This is the front plate of a small control panel on the sloping steel hood of a workshop heater. Users press the keys with oily gloves. We make 500 a year and have no money for a mould.

Take the panel's centre as datum, x across and y up the slope. The hood has an opening of 48 × 66 mm there, with four M3 screws at x ±29, y ±39. There is room for 75 × 95 mm.

Six key caps, 9 mm wide and 8.5 mm high, come through at x ±11.5 and y 2, −9.5 and −21. They move 0.25 mm, and their tops stand 4.4 mm above the hood. Each has a rim of 11 × 10.5 mm below the plate that must not pass through. A red display window, 39 × 15 mm with 1.5 mm corners, is glued in at y 20. A 0.2 mm film covers the plate.

At 500 a year without a mould, a flat laser-cut sheet is the obvious part. White acrylic cuts with clean edges, insulates, and bonds well to the window and film.

The plate is 66 × 86 mm, so it laps 9 to 10 mm over the hood's opening and leaves 4 mm from the screw centres to its edges. At 3 mm thick, plus the film, it lets the caps stand 1.2 mm proud: enough to feel through a glove.

The key holes are 9.8 × 9.3 mm. That gives 0.4 mm of play all round, so a cap doesn't rub, and still stops its rim by 0.6 mm a side. Between the keys of a column 2.2 mm of plate remains.

The window's hole is 0.1 mm larger all round than the window, for the glue. The screws pass through 3.4 mm holes.

The part in OpenSCAD (millimetres):

```openscad
// Panel plate.

$fn = 96;

clearance_3 = 3.4;
glue_gap = 0.1;
panel_w = 66;
panel_l = 86;
panel_t = 3;
panel_screws = [58, 78];
window = [39, 15];
window_s = 20;
key = [9, 8.5];
key_pitch = [23, 11.5];
key_s = -9.5;
key_play = 0.4;
sides = [-1, 1];
keys = [for (i = sides, j = [1, 0, -1]) [i * key_pitch[0] / 2, key_s + j * key_pitch[1]]];

module rounded_rect(size, r) {
    offset(r = r)
        square([size[0] - 2 * r, size[1] - 2 * r], center = true);
}

// Outline of the panel with its window, key and screw holes.
module panel_face(window_play) {
    difference() {
        rounded_rect([panel_w, panel_l], 1);
        translate([0, window_s])
            rounded_rect([window[0] + 2 * window_play, window[1] + 2 * window_play], 1.5 + window_play);
        for (p = keys)
            translate(p)
                rounded_rect([key[0] + 2 * key_play, key[1] + 2 * key_play], 1);
        for (x = sides, y = sides)
            translate([x * panel_screws[0] / 2, y * panel_screws[1] / 2])
                circle(d = clearance_3);
    }
}

linear_extrude(height = panel_t)
    panel_face(glue_gap);
```
